The fork ends a robot's forearm and holds the swinging hand. Datum: wrist centre; x forward, y left, in mm.

- Forearm tube: 96 outside, 56 bore, end at x = −160, four M6 threads at z ±38.5, y ±10.
- Hand: up to 63 across, swings ±135° about y and needs 33 free on each side of the centre.
- Right: a reducer, spigot 63, eight M4 on a 71 circle. Left: a pivot, spigot 48, four M3 on 55. Both seat at y = ∓42.
- Two gear cartridges, spigot 35, three M3 on 43: right at x −124, left at x −75.
- A shaft cartridge, 40 across, enters from the rear to x = −98, with three M3 at 23.5 radius.
- Belts run outside both cheeks, under screwed covers. Cover screws M4: right at x −44, z ±32 and x −92, z ±27; left at x −42, z ±31. Each belt has an idler on an M3 screw: right at x −64.5, z 6.2; left at x −39.5, z −11.4.
- Zero gauge: a 4 mm pin enters the left cheek from below, at x 0, y 37.5.
- Gear spaces hold grease, filled and drained from outside.
- Bend torque 31 N m, peak 70.
- Coolant mist. 800 a year.

The fork has to be a housing as well as a bracket: three bores meet inside it, and the gears there run in grease. A sand casting in A356 gives the gap and the gear ways by cores, and it is then milled from four sides, and at 45° from above and below.

The cheeks are 9 thick, from 33 to 42 off centre, and carry the reducer and pivot threads. Peak torque of 70 N m puts only about 250 N on each reducer screw. Behind the hand, the solid part ends in a wedge with 45° faces, so the hand can fold back to 135°. Left as cast, at 31.8 from the bend axis, the faces would clear a 63 mm hand by only 0.3, and a sand casting can be about 1 mm out here, so the hand could strike them. So both faces have 3 mm of stock and are milled to 32.5 from the bend axis: that clears the hand by 1 and leaves a wall of 3 beside the left gear bore. This place still needs checking on the first pieces.

A 56 mm spigot, 4 long, centres the fork in the forearm. Its M6 screws go in from the front through 11 mm wells. Threaded ports above and below serve each gear space. Tumbling, with the bores and threads plugged, removes the burrs outside before painting. It can't reach those inside, where the bores and grease ways meet: they are brushed out, as loose ones would get into the gears.

The part in CadQuery (millimetres):

```python
"""Wrist fork."""

import math
import cadquery as cq

DOWN = cq.Plane((0, 0, 0), (1, 0, 0), (0, 0, -1))
LEFT = cq.Plane((0, 0, 0), (1, 0, 0), (0, 1, 0))
RIGHT = cq.Plane((0, 0, 0), (1, 0, 0), (0, -1, 0))
STOCK, DRAFT = 3, 1.5  # machining allowance and draft of the castings
PLAY = 0.04
LEAD_IN = 0.5
PITCH = {3: 0.5, 4: 0.7, 6: 1}
CLEAR = {6: 6.6}
CENTRE = [(0, 0)]


def polar(radius, angle, centre=(0, 0)):
    return centre[0] + radius * math.cos(math.radians(angle)), centre[1] + radius * math.sin(math.radians(angle))


def ring(pcd, count, first=0, centre=(0, 0)):
    return [polar(pcd / 2, first + 360 * k / count, centre) for k in range(count)]


def corners(dx, dy):
    return [(i * dx / 2, j * dy / 2) for i, j in ((1, 1), (-1, 1), (-1, -1), (1, -1))]


FORK_FACE = -160
FOREARM_D = 96
FORK_SCREWS = corners(77, 20)
TWIST_APEX, BEND_APEX = -75, -124  # where the long shafts' mitre pairs meet
MITRE_BACK = 23
FORK_IN = 33
FORK_OUT = 42
HAND_ROOM = 32.5  # from the bend axis to the milled 45 degree faces behind the hand
COVER_TAIL_R = 31
TWIST_RADIUS, BEND_RADIUS = 45, 48
TWIST_IDLER, BEND_IDLER = (-41, 11.4), (-66, 6.2)
GEAR_WAY, CARRIER_D = 33, 40
SPIGOT_D = 56 - PLAY
SPIGOT_END = 4 - FORK_FACE
RETAINER_SCREWS = [polar(23.5, angle) for angle in (0, 110, 250)]  # uneven, so that the shaft cartridge goes in only one way round
REDUCER_D, SLEEVE_D, TRUNNION_D = 63, 35, 48
CASE_SCREWS, TRUNNION_SCREWS = ring(71, 8, 22.5), ring(55, 4, 45)
THROW = 1.5


def drive_screws(apex, idler):
    return ring(43, 3, 60, (apex, 0)) + [(idler[0] + THROW, idler[1])]


def cover_screws(*points):
    return [(x, way * y) for x, y in points for way in (1, -1)]


FORK_REAR = cq.Plane((0, 0, 0), (0, 0, 1), (-1, 0, 0))
FORK_AHEAD = cq.Plane((0, 0, 0), (0, 0, 1), (1, 0, 0))
FORK_GREASE = [cq.Plane((x, 0, side * z), (0, 1, 0), (lean, 0, side))
               for x, z, lean in ((BEND_APEX, FOREARM_D / 2, 0), (-66, 66 - HAND_ROOM * math.sqrt(2), 1)) for side in (1, -1)]


def cheek(plane, apex, radius):
    """The taut outline round the joint and the cover's tail, narrowing outward by the draft."""
    big, small, tail = radius + 2, COVER_TAIL_R + 2, (apex, 0)
    normal = math.degrees(math.acos((big - small) / apex))
    return (
        cq.Workplane(plane)
        .moveTo(*polar(big, -normal))
        .threePointArc((big, 0), polar(big, normal))
        .lineTo(*polar(small, normal, tail))
        .threePointArc((apex - small, 0), polar(small, -normal, tail))
        .close()
        .extrude(FORK_OUT + STOCK, taper=DRAFT)
    )


def spun(plane, points, at):
    """Revolves (radius, z) points about the plane's normal, at each of the places."""
    tool = cq.Workplane("XZ").polyline(points).close().revolve(360, (0, 0, 0), (0, 1, 0)).val()
    return cq.Workplane(plane).pushPoints(at).eachpoint(lambda loc: tool.moved(loc), True)


def drill(plane, d, top, bottom, at=CENTRE):
    return spun(plane, [(0, top), (d / 2, top), (d / 2, bottom), (0, bottom)], at)


def seat(plane, d, top, bottom, at=CENTRE):
    r = d / 2
    return spun(plane, [(0, top), (r + LEAD_IN, top), (r, top - LEAD_IN), (r, bottom), (0, bottom)], at)


def tap(plane, d, top, bottom, at=CENTRE):
    r, pitch = d / 2, PITCH[d]
    core, floor = r - pitch / 2, bottom - 2 * pitch
    return spun(plane, [(0, top), (r, top), (r, bottom), (core, bottom), (core, floor), (0, floor - 0.36 * core)], at)


# forearm end with its spigot, blending into the taper towards the hand
lean = math.atan2(FOREARM_D / 2 - 40, 60)
run = 100 * math.tan(lean / 2)
fork = (
    cq.Workplane("XY")
    .moveTo(-SPIGOT_END, 0)
    .lineTo(-SPIGOT_END, SPIGOT_D / 2)
    .lineTo(FORK_FACE, SPIGOT_D / 2)
    .lineTo(FORK_FACE, FOREARM_D / 2)
    .lineTo(-70 - run, FOREARM_D / 2)
    .tangentArcPoint((-70 + run * math.cos(lean), FOREARM_D / 2 - run * math.sin(lean)), relative=False)
    .lineTo(-10, 40)
    .lineTo(-10, 0)
    .close()
    .revolve(360, (0, 0, 0), (1, 0, 0))
)

# cheeks, faced on both sides
fork = fork.union(cheek(LEFT, TWIST_APEX, TWIST_RADIUS)).union(cheek(RIGHT, BEND_APEX, BEND_RADIUS))
fork = fork.intersect(cq.Workplane("XY").box(400, 2 * FORK_OUT, 200))

# the room between the fork's cheeks, in which the hand swings 135 degrees each way
nose, reach = 48 - HAND_ROOM * math.sqrt(2), 60  # half the height of the wedge's blunt end
fork = fork.cut(
    cq.Workplane("XZ", origin=(0, FORK_IN, 0))
    .polyline([(-48, -nose), (-48 - reach, -nose - reach), (reach, -nose - reach),
               (reach, nose + reach), (-48 - reach, nose + reach), (-48, nose)])
    .close()
    .extrude(2 * FORK_IN)
)

# right cheek: reducer pilot, sleeve bore, sleeve and idler threads, reducer and cover threads
fork = (
    fork.cut(seat(RIGHT, REDUCER_D, FORK_OUT, FORK_IN - 1))
    .cut(seat(RIGHT, SLEEVE_D, FORK_OUT, 6, [(BEND_APEX, 0)]))
    .cut(tap(RIGHT, 3, FORK_OUT, FORK_IN - 1, drive_screws(BEND_APEX, BEND_IDLER)))
    .cut(tap(RIGHT, 4, FORK_OUT, FORK_IN - 2, CASE_SCREWS + cover_screws((-44, 32), (-92, 27))))
)

# left cheek: trunnion bore, sleeve bore, trunnion, sleeve and idler threads, cover threads
fork = (
    fork.cut(seat(LEFT, TRUNNION_D, FORK_OUT, FORK_IN - 1))
    .cut(seat(LEFT, SLEEVE_D, FORK_OUT, 6, [(TWIST_APEX, 0)]))
    .cut(tap(LEFT, 3, FORK_OUT, FORK_IN - 1, TRUNNION_SCREWS + drive_screws(TWIST_APEX, TWIST_IDLER)))
    .cut(tap(LEFT, 4, FORK_OUT, FORK_IN - 2, cover_screws((-42, 31))))
)

# rear: gear way, carrier seat and threads, screw holes and their wells
fork = (
    fork.cut(drill(FORK_REAR, GEAR_WAY, SPIGOT_END, -TWIST_APEX))
    .cut(seat(FORK_REAR, CARRIER_D, SPIGOT_END, MITRE_BACK - TWIST_APEX - 1))
    .cut(tap(FORK_REAR, 3, SPIGOT_END, SPIGOT_END - 10, RETAINER_SCREWS))
    .cut(drill(FORK_REAR, CLEAR[6], -FORK_FACE, -FORK_FACE - 30, FORK_SCREWS))
    .cut(drill(FORK_AHEAD, 11, -70, FORK_FACE + 28, FORK_SCREWS))
)

# grease ways with their nipple threads
for plane, depth in zip(FORK_GREASE, (33, 33, 16, 16)):
    fork = fork.cut(drill(plane, 3, 0, -depth)).cut(tap(plane, 6, 0.5, -8))

# zero gauge hole: a two-pin gauge enters the holes on both sides of a joint only at its zero
gauge_face = TWIST_RADIUS + 1.2
fork = fork.cut(drill(DOWN, 4, gauge_face + 1, gauge_face - 6, [(0, -37.5)]))

result = fork
```
